We need the long lower pin of a derailleur's cage. It passes through two steel lugs and carries, between them, a swinging aluminium link and the sleeve of a return spring.

Measure from the front lug's inner face. The lugs are 1.5 mm thick and their inner faces are 23.9 mm apart. The front hole is 4.5 mm, the rear one 3.5 mm. The link has a 4.5 mm bore and sits close behind the front lug, centred 2.9 mm from the datum; the plastic sleeve fills most of the rest.

The link pushes with up to 225 N and the spring with up to 200 N, spread along the sleeve. The link swings 32 degrees at each shift. The pin goes in from the front, when everything else is in place, and has to stay for the product's life without squeezing the lugs together. Rain and salt reach it. 150,000 a year.

To fasten the pin without pinching the lugs, I give it a shoulder. The 4.45 mm journal is 23.9 + 1.5 = 25.4 mm long, from under the head to the rear lug's inner face. Only the 3.45 mm tail passes through that lug. When the tail is rolled over, the lug is gripped between roll and shoulder, and the link stays free.

The tail has a 2.2 mm hollow, so it rolls outward to 5.5 mm with little force. The hollow ends 0.3 mm short of the shoulder, so the journal stays solid. At the front a low domed head, 6.5 mm across, covers the 4.5 mm hole.

With the spring's force taken at mid-span and the link's added in the same plane, bending is 200 × 23.9 / 4 + 225 × 2.9 / 2, about 1.5 N·m. That is 175 MPa in the journal, which stainless 304 carries. It also resists the salt, and is soft enough to head and roll cold.

The model, in FreeCAD:

```python
"""Spring rivet, drawn with its tail already rolled.
z points forward along the pin from under the head, so the front lug's inner face lies at z = -1.5."""

import math

import FreeCAD as App
import Part
from FreeCAD import Vector

PLAY = 0.05
PIN_LEAD = 0.1
PIN_D = 4.5
TAIL_D = 3.5
RIVET_HEAD, RIVET_ROLL, RIVET_BORE, RIVET_HOLLOW = (6.5, 1.3), (5.5, 0.7), 2.2, 1.2
SHEET = 1.5
TIGHT_R = 1.2
TOWER_X = (-27.9, -6.4)
LUG_X = (TOWER_X[0] - TIGHT_R, TOWER_X[1] + TIGHT_R)


def rounded(corners):
    """A face from corners (u, v, radius)."""
    points = [Vector(u, 0, v) for u, v, _ in corners]
    runs = []
    for i, (_, _, radius) in enumerate(corners):
        point = points[i]
        if not radius:
            runs.append([point])
            continue
        back = (points[i - 1] - point).normalize()
        ahead = (points[(i + 1) % len(points)] - point).normalize()
        half = back.getAngle(ahead) / 2
        setback = radius / math.tan(half)
        middle = (back + ahead).normalize() * (radius / math.sin(half) - radius)
        runs.append([point + back * setback, point + middle, point + ahead * setback])

    edges = []
    for i, run in enumerate(runs):
        if len(run) == 3:
            edges.append(Part.Arc(*run).toShape())
        edges.append(Part.LineSegment(run[-1], runs[(i + 1) % len(runs)][0]).toShape())
    return Part.Face(Part.Wire(edges))


def turned(corners):
    """A piece revolved about z from corners (r, z, radius)."""
    return rounded(corners).revolve(Vector(0, 0, 0), Vector(0, 0, 1), 360)


PIN_R = (PIN_D - PLAY) / 2


def rivet_body(cheeks):
    """Corners of a cage pin from its shoulder to the top of its head; cheeks: the inner faces that it spans."""
    length = cheeks[1] - cheeks[0] + SHEET
    return [((TAIL_D - PLAY) / 2, -length, 0), (PIN_R - PIN_LEAD, -length, 0), (PIN_R, 2 * PIN_LEAD - length, 0), (PIN_R, 0, 0),
            (RIVET_HEAD[0] / 2, 0, 0), (RIVET_HEAD[0] / 2, 0.6, 0.3), (1.5, RIVET_HEAD[1], 5), (0, RIVET_HEAD[1], 0)]


cheeks = LUG_X

body = rivet_body(cheeks)
seat, roll, high = body[0][1] - SHEET, RIVET_ROLL[0] / 2, RIVET_ROLL[1]

result = turned([(0, seat + RIVET_HOLLOW, 0), (RIVET_BORE / 2, seat + RIVET_HOLLOW, 0), (RIVET_BORE / 2, seat - high, 0.9),
                 (roll, seat - high, 0.6), (roll, seat, 0), (body[0][0], seat, 0), *body])
Part.show(result)
```
